After a checkweigher's carrier is moved to a new height, a gap remains between each of its two guide bars and the column's side plate. This part fills it, so that the bolts clamp without bending the plate. Sizes in mm.

- Yearly need: 600.
- Gap: 1.5 nominal. Welding makes it vary with machine and height.
- Guide bar: 200 high and 7.9 thick, on a 3 mm carrier sheet of the same height. The space above, and behind that sheet, is open.
- Two M6 bolts cross the gap, 15 and 165 below the bar's top.
- A keep strip stands 6.65 in front of the bolts' line, the column's wall 10 behind it.
- With the bolts out, it is drawn upward by hand, and must not drop down the gap before that.
- At the lowest setting the bar must land on the column's base, and this part must not.
- Hosed daily.

What varies here is only the gap, so the part is a flat strip whose gauge can be chosen to suit. The nominal one is 1.5 mm 304 sheet, laser-cut and bent once; it stands daily hosing without paint that would change its thickness.

The strip is 13 mm wide. Half of that is 6.5 mm, which just passes the keep strip at 6.65 mm. It ends 190 mm below the bar's top, 10 mm short of the bar's foot, so it never reaches the base.

Its two holes are round, 7 mm for M6. Closed holes mean that it can't slip out while a bolt is in.

At the top, a tab bends over the guide bar and hangs the shim there once the bolts are gone. The tab is 25 mm long, so 14 mm of it stands out behind the carrier's sheet, where fingers can get under it and pull.

The part in OpenSCAD (millimetres):

```openscad
// Slider shim. Hangs on a slider by its tab. It is drawn out to let the carrier run freely, and at the new height the gauge that fills the gap goes in

$fn = 96;

THIN = 1.52;
BASE_Z = 125;
HEEL_H = 250;
HOLE_PITCH = 25;
ROW_HOLE_D = 7;
CARRIER_Z = 700;  // the belts lie at 900; the row of holes and the feet set them from 750 to 1150
CARRIER_DOWN = 5 * HOLE_PITCH;
SLIDER_HEEL = BASE_Z + HEEL_H + CARRIER_DOWN - CARRIER_Z;
SHIM = THIN;
SHIM_W = 13;
SHIM_TAB = 25;
CARRIER_BOLTS = [-15, -15 - 6 * HOLE_PITCH];

eps = 0.01;

function arc(centre, radius, from, to, steps = $fn / 4) =
    [for (i = [0 : steps])
        let (a = from + (to - from) * i / steps)
        centre + radius * [cos(a), sin(a)]];

// The section of the bent sheet, with an inside bend radius of one thickness.
module folded() {
    bend = [SHIM, 0];
    polygon(concat(
        [[-SHIM, SLIDER_HEEL + 10]],
        arc(bend, 2 * SHIM, 180, 90),
        [[SHIM_TAB, 2 * SHIM], [SHIM_TAB, SHIM]],
        arc(bend, SHIM, 90, 180),
        [[0, SLIDER_HEEL + 10]]
    ));
}

difference() {
    rotate([90, 0, 90])
        linear_extrude(SHIM_W, center = true)
            folded();
    for (z = CARRIER_BOLTS)
        translate([0, eps, z])
            rotate([90, 0, 0])
                cylinder(d = ROW_HOLE_D, h = SHIM + 2 * eps);
}
```
